Each foot of a mine-searching walker has an optical sensor that looks at the ground beside the sole. Design its holder; six a year.

The datum is the ankle axis at the upper face of the foot plate, with x pointing away from the machine's body and z up. The plate has two M4 threads at (−43, ±7). A hub on the plate reaches to x = −29, and the plate's arm ends at x = −61.

The sensor stands upright at x = −84. Its barrel is 32 mm across and hangs 26 mm down from its seat, which must lie at z = 20. An M12 neck, 11 mm long, rises from there and takes a thin nut, 18 mm across flats and 6 mm high.

The sensor is light, but stones and tufts will knock it as the foot comes down.

The seat lies 20 mm above the plate, so the bracket is a step: a foot, a riser and a shelf. One strip with two bends makes it, laser-cut from 5052-H32. The sensor weighs little, and I choose 4 mm sheet for the knocks.

The strip is 28 mm wide. Its foot starts at x = −36, 7 mm clear of the hub. The riser stands between x = −58 and −62, which leaves 6 mm to the sensor's barrel. The shelf runs on to x = −102, 18 mm past the sensor's axis.

Both bends have an inside radius of 4 mm, one thickness. The screw holes are 4.5 mm and the sensor's hole 12.5 mm. The neck passes 4 mm of shelf and 6 mm of nut, so 1 mm of its 11 shows above.

The model, in build123d:

```python
"""Eye bracket."""

from build123d import *

CLEAR = {3: 3.4, 4: 4.5, 5: 5.5, 6: 6.6, 10: 10.5, 12: 12.5}
SOLE = (84, 12)
TREAD = (80, 2)
FOOT_PLATE = (46, 10)
FOOT_Z = TREAD[1] + SOLE[1] + FOOT_PLATE[1]
EYE_X, EYE_Z, EYE_BRACKET, EYE_STEP, EYE_SCREW = -84, 44, (-36, -102, 28, 4), -58, (-43, 7)
EYE_HOLE = 12.5
X, Y, Z = Vector(1, 0, 0), Vector(0, 1, 0), Vector(0, 0, 1)
DOWN = (Align.CENTER, Align.CENTER, Align.MAX)
BOTH = (-1, 1)


def at(x, y, z, way=Z, side=None):
    """A place whose z looks along way, and whose x along side."""
    return Location(Plane((x, y, z), side or (Y if abs(way.X) > 0.9 else X), way))


def drill(places, d, depth):
    with Locations(*places):
        Cylinder(d / 2, depth, align=DOWN, mode=Mode.SUBTRACT)


def eye_screws(z):
    return [at(EYE_SCREW[0], s * EYE_SCREW[1], z) for s in BOTH]


start, end, width, sheet = EYE_BRACKET
rise = EYE_Z - FOOT_Z
with BuildPart() as part:
    with BuildSketch(Plane.XZ) as side:
        Polygon((start, 0), (start, sheet), (EYE_STEP, sheet), (EYE_STEP, rise + sheet), (end, rise + sheet), (end, rise), (EYE_STEP - sheet, rise), (EYE_STEP - sheet, 0), align=None)
        for corner, r in (((EYE_STEP, sheet), sheet), ((EYE_STEP - sheet, rise), sheet), ((EYE_STEP, rise + sheet), 2 * sheet), ((EYE_STEP - sheet, 0), 2 * sheet)):
            fillet(side.vertices().sort_by_distance(corner)[0], r)
    extrude(amount=width / 2, both=True)
    drill(eye_screws(sheet), CLEAR[4], sheet)
    drill([at(EYE_X, 0, rise + sheet)], EYE_HOLE, sheet)

result = part.part
```
